Design the soft end of a small suction cup. It must lift 19 g, face level, at 60 kPa of vacuum with a factor of four, from a smooth patch 5.5 mm across that may lie 4° off level and be at 180 °C.

It goes by hand onto a metal holder and comes off the same way when worn. Take the underside of the holder's 7.0 mm flange as datum, measuring down. A neck 4.3 across runs to 1.0. A head 5.1 across follows, its back at 1.0 and its face at 2.5; the head tapers at 30° a side to a 3.7 nose, with edges of R0.2. Air leaves through the middle of the head into a 1.5 mm bore, at about 5 l/min.

Room: 8 mm across and 5 mm below the datum. We need 20,000 a year, and leaks are what customers send back.

The lift needs 0.019 x 9.81 x 4 = 0.75 N, or 12.4 mm² at 60 kPa. The suction edge is therefore 4.0 mm across. A 0.4 mm land brings the lip to 4.8, inside the 5.5 patch.

Soft silicone bears the heat and should follow the slant. The skirt bends at a 3.7 mm waist, and a recess 0.5 deep leaves it room to flatten.

Inside, the entry is moulded at 4.0, so the 4.3 neck keeps it stretched and airtight. A 5.2 funnel guides the head in. With the holder cool, the entry is wetted with isopropanol, which dries off, and the pad is pushed home under its shoulder, not on the lip. Dry, it may not seat. The pocket follows the head's cone, 0.1 smaller across, which leaves 0.49 mm of wall beside the nose. The air hole matches the 1.5 bore.

The pad is compression moulded in three plates, parted at the top edge and the lip's outer edge, so no flash crosses the land. The entry stretches 25 percent coming off the pin. At 4.0 high and 7.2 across on the neck, it fits the room.

The part in build123d (millimetres):

```python
"""Pad, lip down. Z = 0 is the face of the lip and Z points up; the brief's datum, the flange's underside, is at Z = 4.0."""

from math import radians, tan
from build123d import *

BODY_D = 7.0  # as moulded, flush with the holder's flange
AIR_D = 1.5  # the holder's bore
PAD_H = 4.0
LIP_D = 4.8
WAIST_D = 3.0  # where the cones of skirt and shoulder meet; the blend leaves 3.7
WAIST_Z = 0.8
WAIST_R = 0.5
SHOULDER_ANGLE = 30  # underside of the body
SHOULDER_R = 1.0
SUCTION_D = 4.0  # inner edge of the sealing land
RECESS_H = 0.5
RECESS_ANGLE = 30
RECESS_R = 0.5
ENTRY_D = 4.0
FUNNEL_D = 5.2  # the entry's mouth, wider than the head
FUNNEL_ANGLE = 45
ENTRY_R = 0.3  # blends the funnel into the entry
GROOVE_GRIP = 0.1  # the groove is moulded so much smaller across than the head and its cone
NECK_H = 1.0
NECK_R = 0.1  # rounds the edge between entry and pocket
HEAD_D = 5.1  # its flat back keeps the pad against 2 N while wet and 5 N when dry
HEAD_H = 1.5
HEAD_R = 0.2
NOSE_D = 3.7  # enters the unstretched collar and centres it
NOSE_ANGLE = 30  # a side: the cone spreads the collar
SHOULDER_Z = WAIST_Z + (BODY_D - WAIST_D) / 2 * tan(radians(SHOULDER_ANGLE))
RECESS_FLOOR_D = SUCTION_D - 2 * RECESS_H / tan(radians(RECESS_ANGLE))
GROOVE_Z = PAD_H - NECK_H - HEAD_H
FUNNEL_Z = PAD_H - (FUNNEL_D - ENTRY_D) / 2 / tan(radians(FUNNEL_ANGLE))
CONE_Z = (HEAD_D - NOSE_D) / 2 / tan(radians(NOSE_ANGLE))


def corners_at(sketch, *points):
    """The corners of a half section that lie at the given (radius, height) points."""
    return [sketch.vertices().sort_by_distance((r, z, 0))[0] for r, z in points]


collar_z = GROOVE_Z + HEAD_H
groove = [((d - GROOVE_GRIP) / 2, GROOVE_Z + z) for d, z in ((NOSE_D, 0), (HEAD_D, CONE_Z), (HEAD_D, HEAD_H))]
with BuildPart() as pad:
    # Skirt, waist, shoulder and body
    with BuildSketch(Plane.XZ) as outside:
        with BuildLine():
            Polyline(
                (0, 0), (LIP_D / 2, 0), (WAIST_D / 2, WAIST_Z),
                (BODY_D / 2, SHOULDER_Z), (BODY_D / 2, PAD_H), (0, PAD_H),
                close=True,
            )
        make_face()
        fillet(corners_at(outside, (WAIST_D / 2, WAIST_Z)), WAIST_R)
        fillet(corners_at(outside, (BODY_D / 2, SHOULDER_Z)), SHOULDER_R)
    revolve(axis=Axis.Z)

    # Suction recess, air hole, groove for the head, and the funnelled entry through the collar
    with BuildSketch(Plane.XZ) as inside:
        with BuildLine():
            Polyline(
                (0, 0), (SUCTION_D / 2, 0), (RECESS_FLOOR_D / 2, RECESS_H),
                (AIR_D / 2, RECESS_H), (AIR_D / 2, GROOVE_Z),
                *groove,
                (ENTRY_D / 2, collar_z), (ENTRY_D / 2, FUNNEL_Z), (FUNNEL_D / 2, PAD_H), (0, PAD_H),
                close=True,
            )
        make_face()
        fillet(corners_at(inside, (RECESS_FLOOR_D / 2, RECESS_H)), RECESS_R)
        fillet(corners_at(inside, *groove), HEAD_R)
        fillet(corners_at(inside, (ENTRY_D / 2, collar_z)), NECK_R)
        fillet(corners_at(inside, (ENTRY_D / 2, FUNNEL_Z)), ENTRY_R)
    revolve(axis=Axis.Z, mode=Mode.SUBTRACT)

result = pad.part
```
